This part joins a fuse contact to an M8 cable lug and carries 160 A in a closed switchboard. Measure from the M5 screw that clamps the contact from behind. The contact's foot is 22 mm wide and covers 7 mm toward the fuse and 9 mm toward the cable. The M8 terminal lies 20 mm toward the cable; its lug, up to 24 mm wide, sits on the same face and is tightened to 15 Nm against a nut behind. The plastic floor has a 2.4 mm pilot hole at 9.8 mm for holding the part during assembly, and is open beneath the contact. Guide ribs stand 22.3 mm apart up to 9 mm past the screw, and a wall stands 10.3 mm away on the fuse side. Six go into each switch, so 360,000 are made a year.

At 160 A the conductor should stay cool and its joints should not tarnish, so I use 3 mm ETP copper, pierced, countersunk and blanked in a progressive die, then tinned.

It is 22 mm wide, which leaves 0.15 mm to each guide rib, and 39.5 mm long, from 7.5 mm on the fuse side to 32 mm on the cable side. The full section is 66 mm². At the holding screw it falls to about 54 mm², or 3.0 A/mm².

That screw is the awkward point, because the contact's foot and the lug both reach over it. Its 3.2 mm hole is therefore countersunk to 6.5 mm, so that the 5.5 mm head of an ST2.9 screw, on a cone of nominally 6.3 mm, lies 0.1 mm below the face and both joints close on copper. The widest lug decides where the M8 hole goes: a round end 24 mm wide reaches 12 mm from the bolt, but with the bolt 20 mm from the M5 screw the contact's foot leaves only 11 mm, and the lug rides up on the foot instead of lying flat. I therefore put the hole at 22 mm, which leaves 1 mm between lug and foot. I ask the designer of the plastic floor to move the nut's seat, and the room for the bolt's end behind it, the same 2 mm toward the cable; without that the bolt misses the nut. The other holes are 5.5 mm for M5 and 8.4 mm for M8. The corners are rounded to 2 mm.

CAD program (build123d, mm):

```python
"""Terminal pad. Carries a jaw (the fuse contact) and the M8 terminal for a cable lug.

Y runs toward the cable from the middle between the switch's upper and lower contacts, so the M5 screw lies at Y = 42.
Z = 0 is the face on the plastic floor.
"""

from build123d import *

COPPER_T = 3
PAD_W, PAD_FROM, PAD_TO, CORNER = 22, 34.5, 74, 2
JAW_Y, FIXING_Y, TERMINAL_Y = 42, 51.8, 64  # from the contacts' middle; a lug 24 wide clears the jaw's foot by 1
M5_HOLE = 5.5
M8_HOLE = 8.4
FIXING_CONE = 6.3
SINK_D, SINK_HOLE = FIXING_CONE + 0.2, 3.2  # its head lies below the faces of jaw and cable lug
PAD_HOLES = [(JAW_Y, M5_HOLE), (FIXING_Y, SINK_HOLE), (TERMINAL_Y, M8_HOLE)]
CUT = Mode.SUBTRACT


def span(u0, u1, v0, v1, mode=Mode.ADD):
    with Locations(((u0 + u1) / 2, (v0 + v1) / 2)):
        Rectangle(abs(u1 - u0), abs(v1 - v0), mode=mode)


with BuildPart() as pad:
    with BuildSketch():
        span(-PAD_W / 2, PAD_W / 2, PAD_FROM, PAD_TO)
        fillet(vertices(), CORNER)
        for y, d in PAD_HOLES:
            with Locations((0, y)):
                Circle(d / 2, mode=CUT)
    extrude(amount=COPPER_T)
    with Locations((0, FIXING_Y, COPPER_T)):
        CounterSinkHole(SINK_HOLE / 2, SINK_D / 2, counter_sink_angle=90)

result = pad.part
```
